This piece closes the back of the stator and carries the housing of the rear bearing and brake. Stations are mm behind the motor's mounting face; y points to the connectors.

- Stack: ends at 91.5, round sheets of 184 stand 2 further; body 192 square, corners notched to 127 flats.
- Four M10 x 130 tie screws, at 59° on a 202 circle, end at 22.
- 5 mm pin at (91, 58.5), to 99.75.
- Winding head: radii 62 to 86, back to 126.
- Rear housing: 132 spigot from 147, seat at 163, four M6 at 26° on a 155 circle, reaching 154.
- Power connector: seat at y 95.3, station 115; 18 port, four M3 on a 22.6 square, 4 deep, outside its O-ring.
- Forward-facing M4 screws: (0, 74) at 143, (13.4, 75.8) at 135.

It takes 22 N m and 280 N. IP65; 12,000 yearly.

Two bores matter here: the 184 mm H7 register for the stack and the 132 mm bore for the housing. The rest is a closed box with bosses, so it is die-cast in A380 and turned at both ends.

A 4.5 mm collar reaches forward from the end wall to station 148. It makes the 132 mm bore long enough to guide the housing's spigot; the 5 mm end wall alone would not. Webs tie the collar to the screw bosses.

The tie screws are 130 mm long and end at 22, so their heads bear at 152, in recesses open to the corners.

The connector's M3 holes start outside its O-ring and must end blind. The side wall is too thin for that, so two 4.5 mm ribs thicken it to y 87.8 and leave about 1 mm under the drill points. The M6 holes also end inside their bosses. Draft is 0.6° outside and 1.3° inside.

The part in build123d (millimetres):

```python
"""Rear shield."""

from functools import cache
from math import cos, radians, sin, tan
from build123d import *

FRAME = 192
BODY_FLAT, NOTCH_R, EDGE_R = 127, 12, 4
REAR_SEAM_Z = 91.5
BODY_END_Z = 163
TIE_PCD, TIE_ANGLE, TIE_SEAT_Z, TIE_RECESS_R = 202, 59, 152, 10.5
TIE_HOLE_D = 11
REAR_BOSS_R = 10
DRAFT = 0.6
DEEP_DRAFT = 1.3
SHORT_DRAFT = 2.5
STOCK = 0.5
LEAD_IN = 0.5
WALL = 4.5
REGISTER_D, REGISTER_DEPTH = 184, 3  # H7, a transition fit on the end laminations
REAR_FLOOR_Z = 158
OPENING_D = 132
PILOT_Z, PILOT_WALL = 148, 4.5  # collar in the rear shield that centres the rear housing
EARTH_R = 74
EARTH_Z = 143
EARTH_PIN = (91, 58.5)
EARTH_PIN_D = 5
EARTH_PIN_DEPTH = 10
EARTH_PIN_BOSS_R = 11
PORT_RIB_Y, PORT_RIB_Z, PORT_RIB_T = 87.8, 100, 4.5
HOUSING_AF, HOUSING_FLAT, HOUSING_CREASE = 153, 77, 52.5
HOUSING_PCD = 155
HOUSING_ANGLE = 26
LEAD_HOLE_ANGLE = 80
POWER = dict(name="power plug", z=115, seat=95.3, flange=29, pitch=22.6, foot=10, rise=36.5, barrel=26, nose=39)
PORT_D = 18
PORT_DEPTH = 10
PAD_W = 33
PAD_R = 6
HARNESS_TIE_R = 77
HARNESS_TIE_Z = 135
HOUSING_TAP = (6, 1, 11.5, 14)
SMALL_TAP = (4, 0.7, 9, 11)
PORT_TAP = (3, 0.5, 4.8, 5.6)  # blind, since they lie outside the connectors' O-rings
BASE = (Align.CENTER, Align.CENTER, Align.MIN)
TOP = (Align.CENTER, Align.CENTER, Align.MAX)


def polar(r, angle):
    return r * cos(radians(angle)), r * sin(radians(angle))


def circle_of(pcd, count, angle):
    return [polar(pcd / 2, angle + k * 360 / count) for k in range(count)]


def spots_at(spots, z):
    return [(x, y, z) for x, y in spots]


def level(z):
    return Plane.XY.offset(z)


def rounded(corners, plane=Plane.XY):
    """A closed outline through corners (u, v), or (u, v, radius) where it is rounded."""
    with BuildSketch(plane) as outline:
        Polygon(*[c[:2] for c in corners], align=None)
        for u, v, radius in (c for c in corners if len(c) == 3):
            fillet(outline.vertices().sort_by_distance((u, v, 0))[0], radius)
    return outline.sketch


def section(*corners):
    """Half of a round piece's section, by corners (radius, z)."""
    return rounded(corners, Plane.XZ)


def four_times(quarter):
    """The corners of a quarter, repeated round the axis."""
    return [(c * x - s * y, s * x + c * y, *r) for c, s in ((1, 0), (0, 1), (-1, 0), (0, -1)) for x, y, *r in quarter]


def inset(corners, depth):
    """Rounded corners, counter-clockwise, moved inward by depth."""
    points, moved = [Vector(*c[:2]) for c in corners], []
    for k, corner in enumerate(corners):
        before, after = (points[k] - points[k - 1]).normalized(), (points[(k + 1) % len(points)] - points[k]).normalized()
        p = points[k] + Vector(0, 0, 1).cross(before + after) * depth / (1 + before.dot(after))
        moved.append((p.X, p.Y, corner[2] - depth * (1 if before.cross(after).Z > 0 else -1)))
    return moved


def drafted(corners, start, end, angle, blend=0):
    """A prism from z = start to z = end that narrows by angle; blend rounds the edges of its narrow end."""
    ends = rounded(corners, level(start)), rounded(inset(corners, abs(end - start) * tan(radians(angle))), level(end))
    prism = Solid.make_loft([face.face().outer_wire() for face in ends], ruled=True)
    narrow = end if angle > 0 else start
    return prism.fillet(blend, prism.edges().filter_by_position(Axis.Z, narrow - 0.01, narrow + 0.01)) if blend else prism


def lobed(side, flat, crease, edge_r, crease_r):
    return four_times([(side, flat, edge_r), (crease, crease, crease_r), (flat, side, edge_r)])


TIE_HOLES = circle_of(TIE_PCD, 4, TIE_ANGLE)
HOUSING_HOLES = circle_of(HOUSING_PCD, 4, HOUSING_ANGLE)
HARNESS_TIE_HOLE = polar(HARNESS_TIE_R, LEAD_HOLE_ANGLE)
TIE_X, TIE_Y = TIE_HOLES[0]
BODY_OUTLINE = lobed(FRAME / 2, BODY_FLAT / 2, BODY_FLAT / 2, EDGE_R, NOTCH_R)
HOUSING_OUTLINE = lobed(HOUSING_AF / 2, HOUSING_FLAT / 2, HOUSING_CREASE, EDGE_R, 3)
ROOM_SIDE, ROOM_FLAT = FRAME / 2 - WALL - 0.5, BODY_FLAT / 2 - WALL - 0.5


def room_outline(boss_r):
    """The inside of a shield at its open end: an even wall, with a boss for each tie screw, and one corner filled for the earth pin."""
    x, y = TIE_X - boss_r, TIE_Y - boss_r
    corners = four_times([(ROOM_SIDE, ROOM_FLAT, 4), (ROOM_FLAT, ROOM_FLAT, NOTCH_R + 2), (ROOM_FLAT, y, 3), (x, y, boss_r), (x, ROOM_SIDE, 4)])
    return [(ROOM_SIDE, ROOM_FLAT, EARTH_PIN_BOSS_R), *corners[1:]]


def tapped(tap):
    """Cutter for a blind tapped hole, from z = 0 down."""
    d, pitch, thread, drilled = tap
    core = (d - pitch) / 2
    with BuildPart() as hole:
        revolve(section((0, 0), (0, -drilled - core * tan(radians(31))), (core, -drilled), (core, -thread), (d / 2, -thread), (d / 2, 0)), Axis.Z)
    return hole.part


def port_plane(plug):
    """The seat of a connector: z out of the motor, y toward the front."""
    return Plane((0, plug["seat"], plug["z"]), x_dir=(1, 0, 0), z_dir=(0, 1, 0))


def port_screws(plug):
    return [(u * plug["pitch"] / 2, v * plug["pitch"] / 2) for u, v in ((1, 1), (-1, 1), (-1, -1), (1, -1))]


def mouth(r, z, way):
    """The lead-in of a bore of radius r that opens at z and runs along way."""
    return [(r + LEAD_IN, z), (r, z + way * LEAD_IN)]


def register(z, way):
    return [*mouth(REGISTER_D / 2, z, way), (REGISTER_D / 2, z + way * REGISTER_DEPTH), (REGISTER_D / 2 - 4, z + way * REGISTER_DEPTH)]


OPENING = [(OPENING_D / 2 + 0.8, BODY_END_Z), (OPENING_D / 2, BODY_END_Z - 1.5), (OPENING_D / 2, PILOT_Z - 1)]


def bored(contour, r_in=0):
    """What a boring bar takes: all inside the contour."""
    return section((r_in, contour[0][1]), *contour, (r_in, contour[-1][1]))


def faced(z, way, r_in=0, r_out=125):
    """The stock on a face at z that looks along way."""
    return section((r_in, z), (r_out, z), (r_out, z + way * 2), (r_in, z + way * 2))


@cache
def rear_shield_casting():
    front, back = REAR_SEAM_Z - STOCK, BODY_END_Z - STOCK
    with BuildPart() as shield:
        add(drafted(BODY_OUTLINE, front, back, DRAFT, 2))
        # Recesses for the tie screws' heads, open to the corner, with blended rims
        left, low = TIE_X - TIE_RECESS_R, TIE_Y - TIE_RECESS_R
        recess = drafted([(left, low, TIE_RECESS_R - 1), (70, low, 2), (70, 102, 2), (left, 102, 2)], TIE_SEAT_Z, BODY_END_Z + 1, -SHORT_DRAFT, 1)
        with PolarLocations(0, 4):
            add(recess, mode=Mode.SUBTRACT)
        fillet(shield.edges(Select.NEW), 0.8)
        extrude(rounded(inset(HOUSING_OUTLINE, -0.5), level(back)), 2 * STOCK)  # land for the rear housing
        with BuildPart(mode=Mode.SUBTRACT):
            add(drafted(room_outline(REAR_BOSS_R), front, REAR_FLOOR_Z, DEEP_DRAFT, 1.2))
            # Collar round the opening
            pilot_r = OPENING_D / 2 + PILOT_WALL
            revolve(section((0, PILOT_Z), (pilot_r, PILOT_Z, 1), (pilot_r + 0.5, REAR_FLOOR_Z + 1), (0, REAR_FLOOR_Z + 1)), Axis.Z, mode=Mode.SUBTRACT)
            # Metal under the tie screws' recesses, bosses for the housing screws, the earth screw and the harness tie, and their webs to the collar
            webs = circle_of(2 * pilot_r + 2, 4, HOUSING_ANGLE) + [polar(pilot_r + 1, angle) for angle in (90, LEAD_HOLE_ANGLE)]
            bosses = [(TIE_HOLES, TIE_RECESS_R + 3.5, TIE_SEAT_Z - 4), (HOUSING_HOLES, 6, 145), ([(0, EARTH_R)], 4, EARTH_Z), ([HARNESS_TIE_HOLE], 4, HARNESS_TIE_Z), (webs, 3.2, PILOT_Z + 1.5)]
            for spots, radius, z in bosses:
                with Locations(*spots_at(spots, z)):
                    Cone(radius, radius + 0.4, REAR_FLOOR_Z + 1 - z, align=BASE, mode=Mode.SUBTRACT)
            # Two ribs close the power connector's screw holes
            left, right = -PORT_RIB_T / 2, PORT_RIB_T / 2
            with Locations((-POWER["pitch"] / 2, 0), (POWER["pitch"] / 2, 0)):
                add(drafted([(left, PORT_RIB_Y, 1.5), (right, PORT_RIB_Y, 1.5), (right, FRAME / 2, 1.5), (left, FRAME / 2, 1.5)], PORT_RIB_Z, REAR_FLOOR_Z + 1, -DEEP_DRAFT, 0.8), mode=Mode.SUBTRACT)
        with Locations(*spots_at(HOUSING_HOLES, BODY_END_Z + STOCK)):
            Cone(1.75, 2.3, 12, align=TOP, mode=Mode.SUBTRACT)
        with Locations((0, 0, PILOT_Z - 1)):
            Cone(OPENING_D / 2 - 0.25, OPENING_D / 2 - 0.8, BODY_END_Z - PILOT_Z + 2, align=BASE, mode=Mode.SUBTRACT)
        # Cored holes for the tie screws
        with Locations(*spots_at(TIE_HOLES, front)):
            Cone(TIE_HOLE_D / 2 + 1.2, TIE_HOLE_D / 2, TIE_SEAT_Z - front, align=BASE, mode=Mode.SUBTRACT)
    return shield.part


def make_rear_shield(machined=True):
    if not machined:
        return rear_shield_casting()
    with BuildPart() as shield:
        add(rear_shield_casting())
        revolve([faced(REAR_SEAM_Z, -1), bored(register(REAR_SEAM_Z, 1)), faced(BODY_END_Z, 1), bored(OPENING)], Axis.Z, mode=Mode.SUBTRACT)
        with Locations(*spots_at(HOUSING_HOLES, BODY_END_Z)):
            add(tapped(HOUSING_TAP), mode=Mode.SUBTRACT)
        with Locations(Location((0, EARTH_R, EARTH_Z), (180, 0, 0)), Location((*HARNESS_TIE_HOLE, HARNESS_TIE_Z), (180, 0, 0))):
            add(tapped(SMALL_TAP), mode=Mode.SUBTRACT)
        with Locations(Location((*EARTH_PIN, REAR_SEAM_Z), (180, 0, 0))):
            add(drilled(EARTH_PIN_D, EARTH_PIN_DEPTH), mode=Mode.SUBTRACT)
        # Seat, port and screw holes of the power connector
        with BuildSketch(port_plane(POWER)):
            RectangleRounded(PAD_W, PAD_W, PAD_R)
        extrude(amount=2, mode=Mode.SUBTRACT)
        with BuildSketch(port_plane(POWER)):
            Circle(PORT_D / 2)
        extrude(amount=-PORT_DEPTH, mode=Mode.SUBTRACT)
        with Locations(port_plane(POWER)):
            with Locations(*port_screws(POWER)):
                add(tapped(PORT_TAP), mode=Mode.SUBTRACT)
    return shield.part


def drilled(d, depth):
    """Cutter for a drilled hole with its point, from z = 0 down."""
    with BuildPart() as hole:
        revolve(section((0, 0), (0, -depth - d / 2 * tan(radians(31))), (d / 2, -depth), (d / 2, 0)), Axis.Z)
    return hole.part


result = make_rear_shield()
```
